A robot arm's cable harness twists at two joints. Beside each joint it must be held fast to the casting, so that no pull reaches the plugs. One part serves both places.

Datum: the point where the cable tie crosses the middle of the bundle. X runs along the bundle, Y across it.

- The bundle is about 22 mm wide and lies flat on the part, with its middle up to 9.1 mm above it.
- The tie is bought: 4.8 mm wide, 1.3 mm thick, rated at 220 N. It goes round bundle and part together and must not slide along X.
- The casting offers two M4 threads, at X 14 and X 28, both at Y 23. Their faces are level with the underside of the bundle, and look the same way.
- Worst load: the tie's full 220 N along the bundle.
- Oil mist and some grease are present.
- 3,000 a year.

The threads lie to one side of the bundle, so the part is a flat plate with a tongue that reaches under the lines. It is laser cut from 3.04 mm S235 and zinc plated against the oil mist; it needs no bend.

The tongue is 22 mm wide, like the bundle. A notch in each edge, 6 mm long and 4 mm deep, takes the 4.8 mm tie and stops it from sliding either way. The neck between the notches is still 14 mm wide. The pull acts 10.6 mm above its mid-plane and bends it: 220 × 10.6 / (14 × 3.04² / 6) = 108 MPa, under half of S235's yield.

The pull acts 23 mm from the screw line. The two screws, 14 mm apart, take its moment as a couple of 220 × 23 / 14 = 361 N each, which is light for M4. Their holes are 4.5 mm.

A slanted edge joins the tongue to the screw end. All corners of the outline have a 1 mm radius, since cable sheaths touch them. The sheaths also cross the sheet's edges at the tongue's tip and at the slant, and the tie is drawn tight over those in the notches. Left square as the laser cuts them, these edges would chafe both. The whole outline is therefore rounded by 0.5 mm on both sides of the sheet before the part is plated. This brings the neck to 110 MPa, still under half of the yield.

The model, in CadQuery:

```python
"""Harness anchor.

X and Y start at the datum. Z = 0 is the face that lies on the casting and carries the bundle,
whose middle is up to 9.1 mm away on the -Z side.
"""

import cadquery as cq

SHEET = 3.04
CLEAR = {3: 3.4, 4: 4.5, 5: 5.5, 6: 6.6, 8: 9}


def grid(us, vs):
    return [(u, v) for u in us for v in vs]


TIE_NECK, TIE_EARS, TIE_NOTCH = 7, 11, 3  # half widths of a tie's tongue, and of its notch
ANCHOR_SCREWS = grid((14, 28), [23])  # of the plate that carries such a tongue, in the base and in the elbow


def tie_tongue(x, root):
    """The corners of a tongue that points to -x, notched for a cable tie at x."""
    side = [(root, TIE_EARS), (x + TIE_NOTCH, TIE_EARS), (x + TIE_NOTCH, TIE_NECK), (x - TIE_NOTCH, TIE_NECK), (x - TIE_NOTCH, TIE_EARS), (x - TIE_NOTCH - 4, TIE_EARS)]
    return side + [(u, -v) for u, v in reversed(side)]


(first, side), (last, _) = ANCHOR_SCREWS
root = first - 6
outline = tie_tongue(0, root) + [(last + 6, side - 6), (last + 6, side + 6), (root, side + 6)]
anchor = (
    cq.Workplane("XY")
    .polyline(outline)
    .close()
    .extrude(SHEET)
    .edges("|Z")
    .fillet(1)
    .faces("|Z")
    .edges()
    .fillet(0.5)  # sheaths and the tie cross these edges
    .faces(">Z")
    .workplane(origin=(0, 0, SHEET))
    .pushPoints(ANCHOR_SCREWS)
    .hole(CLEAR[4])
)

result = anchor
```
